This plate is the table on which a classroom robot slides and sorts Go stones (19 x 5.3 mm). Datum: the stone tube's axis; y to the rear.

- M3 pillars: below at (0, -94.5) and (±35.5, 17); above at (23.5, 4.3) and (15.5, 18.2).
- An infrared sensor hangs from an M3 pillar at (13.5, -18) and reads stones through the plate. Its trimmer, at (20.4, -10), is set from above.
- Two servos lie against the underside, shafts at (0, -78) and (-34.5, 2.5). Each has an 11.6 mm gear tower and a 5.6 mm boss, centred at (0, -72) and (-34.5, -3.5). Their M2 screws are at (0, -58.6), (0, -86.6), (-34.5, -16.9) and (-34.5, 11.1).
- The servos' arms run 5.1 ± 0.15 mm above the underside and must clear the top by 1.8 to 2.6 mm.
- Stones slide to (0, -32), then swing 30° either way about (0, -78) and must fall off.
- The 25 mm tube and the sensor are set by eye.

The sensor has to see through the plate, and the arms' height depends on its thickness. Extruded clear acrylic of 3 ± 0.15 mm keeps their clearance between 1.8 and 2.4 mm. Laser cutting makes the outline and every hole in one job.

The rear is 85 x 45 mm, enough for the left servo and the pillars. In front a 27 mm stem reaches y = -99. A stone 46 mm from the front shaft has its centre over the edge after asin(13.5/46) = 17°, well inside the 30° swing.

Keyholes 0.4 mm larger than the gear towers and bosses locate the servos, so the M2 screws only clamp. A 7 mm hole lets a screwdriver reach the trimmer. The plate has no slot for a lead, as none would pass through it: the sensor's lead runs under the plate and out past its right edge.

Arcs 0.3 mm deep are engraved before cutting. One pair, on a 13 mm radius, rings the 25 mm tube with a small gap; the other shows where to aim the sensor.

The part in CadQuery (millimetres):

```python
"""Deck."""

import math

import cadquery as cq

M3_CLEAR = 3.2
M2_CLEAR = 2.2
FRAME_PILLARS = [(0, -94.5), (35.5, 17), (-35.5, 17)]
SHEET = 3
STEM_W, STEM_END, STEM_R, CORNER_R = 27, -99, 13, 9
DECK_W, DECK_FRONT, DECK_BACK = 85, -20, 25
TRIMMER_HOLE_D = 7
MARK_W, MARK_DEPTH = 0.6, 0.3
STONE_D = 19
TUBE_D = 25
CLAMP_ANGLE = 30
CLAMP_PILLAR_X = 22.5
CLAMP_PILLAR_PITCH = 16
CLAMP_PILLARS_OWN = [(CLAMP_PILLAR_X, side * CLAMP_PILLAR_PITCH / 2) for side in (-1, 1)]
SERVO_OFFSET = 5.4
TAB_PITCH = 28
TOWER_D = 11.6
IDLER_D = 5.6
IDLER_X = 6
TOWER_PLAY = 0.4
TAB_HOLES = [(SERVO_OFFSET + side * TAB_PITCH / 2, 0) for side in (-1, 1)]
SORT_AXIS, SORT_SERVO_ANGLE = (0, -78), 90
PUSH_AXIS, PUSH_SERVO_ANGLE = (-34.5, 2.5), -90
SENSOR_AT, SENSOR_ANGLE = (13.5, -18), 30
SENSOR_TRIMMER_AT = (10, 3.5)
SORT_SERVO = (SORT_AXIS, SORT_SERVO_ANGLE)
PUSH_SERVO = (PUSH_AXIS, PUSH_SERVO_ANGLE)
CLAMP = ((0, 0), CLAMP_ANGLE)
SENSOR = (SENSOR_AT, SENSOR_ANGLE)


def spot(place, x, y):
    """A point of a placed unit, in the coordinates that the unit lies in."""
    (x0, y0), angle = place
    c, s = math.cos(math.radians(angle)), math.sin(math.radians(angle))
    return (x0 + x * c - y * s, y0 + x * s + y * c)


CLAMP_PILLARS = [spot(CLAMP, *p) for p in CLAMP_PILLARS_OWN]
SERVO_SCREWS = [spot(servo, *p) for servo in (SORT_SERVO, PUSH_SERVO) for p in TAB_HOLES]
POCKET = (0, -28.5)
MARKS = [((0, 0), TUBE_D / 2 + 0.5, start, 100) for start in (-8, 172)] + [(POCKET, STONE_D / 2, start, 45) for start in (5, 130)]


def tee(width, front, back):
    """The plate: a rounded rectangle with the stem in front."""
    return (
        cq.Workplane("XY")
        .polyline([
            (-STEM_W / 2, STEM_END),
            (STEM_W / 2, STEM_END),
            (STEM_W / 2, front),
            (width / 2, front),
            (width / 2, back),
            (-width / 2, back),
            (-width / 2, front),
            (-STEM_W / 2, front),
        ])
        .close()
        .extrude(SHEET)
        .edges("|Z and (not <Y)")
        .fillet(CORNER_R)
        .edges("|Z and <Y")
        .fillet(STEM_R)
    )


def keyhole(axis, angle):
    """The opening for a servo's gear tower and its idler."""
    return (
        cq.Workplane("XY", origin=(*axis, 0))
        .transformed(rotate=(0, 0, angle))
        .circle((TOWER_D + TOWER_PLAY) / 2)
        .extrude(SHEET)
        .center(IDLER_X / 2, 0)
        .slot2D(IDLER_X + IDLER_D + TOWER_PLAY, IDLER_D + TOWER_PLAY)
        .extrude(SHEET)
    )


def mark(centre, radius, start, sweep):
    """A round-ended arc groove in the top of the deck."""
    r = MARK_W / 2
    inner, outer = radius - r, radius + r
    first, middle, last = [(centre, start + part * sweep) for part in (0, 0.5, 1)]
    return (
        cq.Workplane("XY", origin=(0, 0, SHEET))
        .moveTo(*spot(first, inner, 0))
        .threePointArc(spot(middle, inner, 0), spot(last, inner, 0))
        .threePointArc(spot(last, radius, r), spot(last, outer, 0))
        .threePointArc(spot(middle, outer, 0), spot(first, outer, 0))
        .threePointArc(spot(first, radius, -r), spot(first, inner, 0))
        .close()
        .extrude(-MARK_DEPTH)
    )


deck = tee(DECK_W, DECK_FRONT, DECK_BACK)

# keyholes that locate the servos by their gear towers
for servo in (SORT_SERVO, PUSH_SERVO):
    deck = deck.cut(keyhole(*servo))

for points, diameter in (
    ([*FRAME_PILLARS, *CLAMP_PILLARS, SENSOR_AT], M3_CLEAR),
    (SERVO_SCREWS, M2_CLEAR),
    ([spot(SENSOR, *SENSOR_TRIMMER_AT)], TRIMMER_HOLE_D),
):
    deck = deck.cut(cq.Workplane("XY").pushPoints(points).circle(diameter / 2).extrude(SHEET))

for centre, radius, start, sweep in MARKS:
    deck = deck.cut(mark(centre, radius, start, sweep))

result = deck
```
